The last piece of a welding robot's wrist offers a standard tool face and houses a small circuit board. Measured from the tool face, the last joint's Ø75.95 spigot ends at 43 mm and enters 9 mm deep, held by eight radial M3 screws and a 3 mm pin under a rubber band, 84 mm outside.

The face follows ISO 9409-1-50-4-M6: Ø63 rim, Ø31.5 recess, four M6 on Ø50 and a 6 mm pin. Tool screws reach 8 mm in. The board is Ø56, on three M3 standoffs with 6 mm studs on Ø47. An M16 x 1.5 socket and, opposite, an M12 x 0.75 button need flat seats of 20 and 18 mm. The payload is 5 kg, with 28 N m at most, among dust and spatter. 200 a year.

The standard fixes one end and the joint the other; what remains is a cup between them. I turn it from 6061-T6, 52 mm long, then mill the side seats and drill.

The floor is 15 mm thick. That lets the M6 holes go 11.5 mm deep, for 8 mm of screw and the tap's run-out, and still end blind, so no dirt reaches the board. The board's M3 holes come from inside, 8 mm deep, at angles between the M6 holes.

Behind the 63 mm rim, 7 mm high, the body widens to 84 mm by a cone and a rounded edge. Its bore is 72 mm, which leaves a 6 mm wall and room round the board. The two side ports sit 30 mm up, on 21 mm spotfaces, where 4.5 mm of wall remains for their threads.

CAD program (CadQuery, mm):

```python
"""Tool flange."""

import math
import cadquery as cq

FLANGE_REACH = 100
LEAD = 0.5  # lead-in chamfer
EDGE = 0.3  # the same on thin walls
RUN_OUT = {3: 2, 4: 2.5, 6: 3.5, 8: 4}  # a blind tapped hole goes on past its screw
CLEAR = {2.5: 2.9, 3: 3.4, 4: 4.5, 5: 5.5, 6: 6.6, 8: 9, 10: 11}
SUNK_HEAD = {3: (6.72, 2), 4: (8.96, 2.5)}  # ISO 10642: head, key


class NarrowSeam:
    outer, seat, band = 84, 82, 8.5
    bore, depth, throat = 76, 9, 72
    screws, thread = 8, 3


SUNK = 0.2  # screw heads under the band's seat
SEAM_GAP = 3
NOTCH_W, NOTCH_PAST = 3.1, 2  # the pin's notch in a socket
WALL = 4
CAP_ROUND = 5
STUD_L = 6


class Small:
    """The three wrist joints."""
    end = -45
    mouth = end - SEAM_GAP


SOCKET_THREAD = 16
TOOL_SOCKET_TAIL = 10
TOOL_H, TOOL_RIM_H, TOOL_NOSE, TOOL_FLOOR = FLANGE_REACH + Small.mouth, 7, 13, 15
TOOL_RIM, TOOL_CIRCLE, TOOL_RECESS, TOOL_RECESS_H, TOOL_PIN, TOOL_THREAD_L = 63, 50, 31.5, 6, 6, 8 + RUN_OUT[6]  # ISO 9409-1-50-4-M6
TOOL_PIN_H = TOOL_RECESS_H + EDGE  # the dowel is shut in between two blind holes of this depth
TOOL_PORT_Z, TOOL_PORT_FACE, TOOL_PORT_SPOT = 30, 40.5, 21
TOOL_POST_CIRCLE = 47
TOOL_POST_ANGLES = (0, 110, 250)
BUTTON_THREAD = 12


def turned(*corners):
    """Revolves an outline of (diameter, z) corners about Z."""
    return cq.Workplane("XZ").polyline([(d / 2, z) for d, z in corners]).close().revolve(360, (0, 0), (0, 1))


def seam_screw(seam, mouth_z):
    """A countersunk hole through the band's seat, on +x."""
    x, z = seam.seat / 2 - SUNK, mouth_z - seam.band / 2
    head, hole = SUNK_HEAD[seam.thread][0] / 2, CLEAR[seam.thread] / 2
    inner = x + (seam.bore - seam.seat) / 2 - 1
    return (
        cq.Workplane("XZ")
        .polyline([
            (inner, z), (inner, z + hole), (x - head + hole, z + hole),
            (x + head - 1, z + 2 * head - 1), (x + head - 1, z),
        ])
        .close()
        .revolve(360, (0, z), (1, z))
    )


# body, with the bore and the seat for the band
seam = NarrowSeam
part = turned(
    (0, TOOL_RECESS_H), (TOOL_RECESS, TOOL_RECESS_H),
    (TOOL_RECESS, LEAD), (TOOL_RECESS + 2 * LEAD, 0),
    (TOOL_RIM - 2 * LEAD, 0), (TOOL_RIM, LEAD),
    (TOOL_RIM, TOOL_RIM_H), (seam.outer, TOOL_NOSE),
    (seam.outer, TOOL_H - seam.band), (seam.seat, TOOL_H - seam.band), (seam.seat, TOOL_H),
    (seam.bore + 2 * EDGE, TOOL_H), (seam.bore, TOOL_H - EDGE),
    (seam.bore, TOOL_H - seam.depth), (seam.throat, TOOL_H - seam.depth),
    (seam.throat, TOOL_FLOOR), (0, TOOL_FLOOR),
)
part = part.edges(cq.selectors.NearestToPointSelector((0, 0, TOOL_NOSE))).fillet(CAP_ROUND)

# the pin's notch and countersunk holes
notch_h = seam.band / 2 + NOTCH_PAST
part = part.cut(
    cq.Workplane("XY", origin=(seam.bore / 2 - 1, 0, TOOL_H - notch_h))
    .box((seam.outer - seam.bore) / 2 + 1, NOTCH_W, notch_h, centered=(False, True, False))
)
screw = seam_screw(seam, TOOL_H)
for k in range(seam.screws):
    part = part.cut(screw.rotate((0, 0, 0), (0, 0, 1), (k + 0.5) * 360 / seam.screws))

# tool screws and dowel
part = part.cut(cq.Workplane("XY").polarArray(TOOL_CIRCLE / 2, 45, 360, 4).circle(6 / 2).extrude(TOOL_THREAD_L))
part = part.cut(cq.Workplane("XY").center(-TOOL_CIRCLE / 2, 0).circle(TOOL_PIN / 2).extrude(TOOL_PIN_H))

# for the tool board
posts = [
    (TOOL_POST_CIRCLE / 2 * math.cos(math.radians(a)), TOOL_POST_CIRCLE / 2 * math.sin(math.radians(a)))
    for a in TOOL_POST_ANGLES
]
part = part.cut(
    cq.Workplane("XY", origin=(0, 0, TOOL_FLOOR)).pushPoints(posts).circle(3 / 2).extrude(-STUD_L - RUN_OUT[3])
)

for side, thread in ((-1, SOCKET_THREAD), (1, BUTTON_THREAD)):  # socket, drag button
    port = cq.Plane(origin=(0, side * TOOL_PORT_FACE, TOOL_PORT_Z), xDir=(1, 0, 0), normal=(0, side, 0))
    part = part.cut(cq.Workplane(port).circle(TOOL_PORT_SPOT / 2).extrude(WALL))
    part = part.cut(cq.Workplane(port).circle(thread / 2).extrude(-TOOL_SOCKET_TAIL))

result = part
```
